Two springs balance the hatch of an attic ladder. Each hangs by a chain from a fixed point on the frame, and this part provides that point.

Datum: the pull point, 33.6 mm out from the frame board's inner face and 6 mm below the board's top edge.

- Board: two M6 threads, 14 mm below the pull point and 14 mm to each side.
- Chain: 3 mm wire, links 26 × 6 mm inside. Any link must hook on by hand and must not slip off or slide along.
- Pull: 510 N downward with the hatch open, leaning 15° toward its free end; 152 N, nearly level that way, when shut.
- A hinge plate lies below: its top edge is 44 mm under the pull point 27 mm toward the free end, and 34 mm under it 27 mm toward the hinge end.
- Dry loft, visible when open.
- Quantity: 60,000 a year.

An angle stamped and bent from 3 mm S355 strip does this in one piece, powder coated. One leg lies on the board. The other stands out level and ends in a tee.

The tee's neck is 4.5 mm wide and 4 mm long, so a 3 mm link sits on it with 1 mm of play. The head is 14 mm wide: it passes through a link lengthwise, but not while the pull holds the link against the neck. An 18 mm shoulder behind the neck stops the chain from sliding in.

The level leg widens to 54 mm at the bend, as the bending grows. The weakest place is the line of the two 6.6 mm screw holes. There 492 N × 32 mm = 15.8 Nm acts on 40.8 mm of 3 mm steel, about 260 MPa against a yield of 355.

The leg on the board is 35 mm long with 10 mm corners, and clears the hinge plate by about 2 mm.

CAD program (CadQuery, mm):

```python
"""Spring anchor.

The origin lies on the board's face, level with the upper side of the level leg.
Z points out from the board and Y up; the pull point is at (0, -1.5, 33.6).
"""

import math

import cadquery as cq

FRAME_W = 700
BOARD_T = 20
WALL_Y = FRAME_W / 2 - BOARD_T
T = 3
STAY_T = 4
PLAY = 0.3
M6_HOLE = 6.6
STAY_CRANK = 23
BUSH_L = 4
ANCHOR_W = 54
ANCHOR_H = 35
ANCHOR_SCREWS = (-14, 14)
ANCHOR_DROP = 14
NECK_W, NECK_L, HOOK_W, HOOK_L = 4.5, 4, 14, 5  # tee that holds the chain

UPPER_Y = WALL_Y - BUSH_L - PLAY
LOWER_Y = UPPER_Y - STAY_T - PLAY
SPRING_Y = LOWER_Y - STAY_CRANK - STAY_T / 2

KNUCKLE = 2 * T
ANCHOR_REACH = WALL_Y - SPRING_Y

# the bend
c = math.sqrt(0.5)
bend = (
    cq.Workplane("YZ", origin=(-ANCHOR_W / 2, 0, 0))
    .moveTo(-KNUCKLE, 0)
    .threePointArc((-KNUCKLE + KNUCKLE * c, KNUCKLE - KNUCKLE * c), (0, KNUCKLE))
    .lineTo(-T, KNUCKLE)
    .threePointArc((-KNUCKLE + T * c, KNUCKLE - T * c), (-KNUCKLE, T))
    .close()
    .extrude(ANCHOR_W)
)

foot = (
    cq.Workplane("XY")
    .center(0, -(ANCHOR_H + KNUCKLE) / 2)
    .rect(ANCHOR_W, ANCHOR_H - KNUCKLE)
    .extrude(T)
    .edges("|Z and <Y")
    .fillet(10)
    .faces(">Z")
    .workplane(origin=(0, 0, 0))
    .pushPoints([(x, -(ANCHOR_DROP + T / 2)) for x in ANCHOR_SCREWS])
    .hole(M6_HOLE)
)

web_top = ANCHOR_REACH - NECK_L / 2
web = (
    cq.Workplane("XZ")
    .polyline([
        (-ANCHOR_W / 2, KNUCKLE),
        (-ANCHOR_W / 2, 2 * KNUCKLE),
        (-HOOK_W / 2 - 2, web_top),
        (HOOK_W / 2 + 2, web_top),
        (ANCHOR_W / 2, 2 * KNUCKLE),
        (ANCHOR_W / 2, KNUCKLE),
    ])
    .close()
    .extrude(T)
    .edges("|Y and >Z")
    .fillet(2)
)

neck = cq.Workplane("XZ").center(0, ANCHOR_REACH).rect(NECK_W, NECK_L).extrude(T)

hook = (
    cq.Workplane("XZ")
    .center(0, ANCHOR_REACH + (NECK_L + HOOK_L) / 2)
    .rect(HOOK_W, HOOK_L)
    .extrude(T)
    .edges("|Y and <Z")
    .fillet(1.5)
    .edges("|Y and >Z")
    .fillet(2)
)

result = bend.union(foot).union(web).union(neck).union(hook)
```
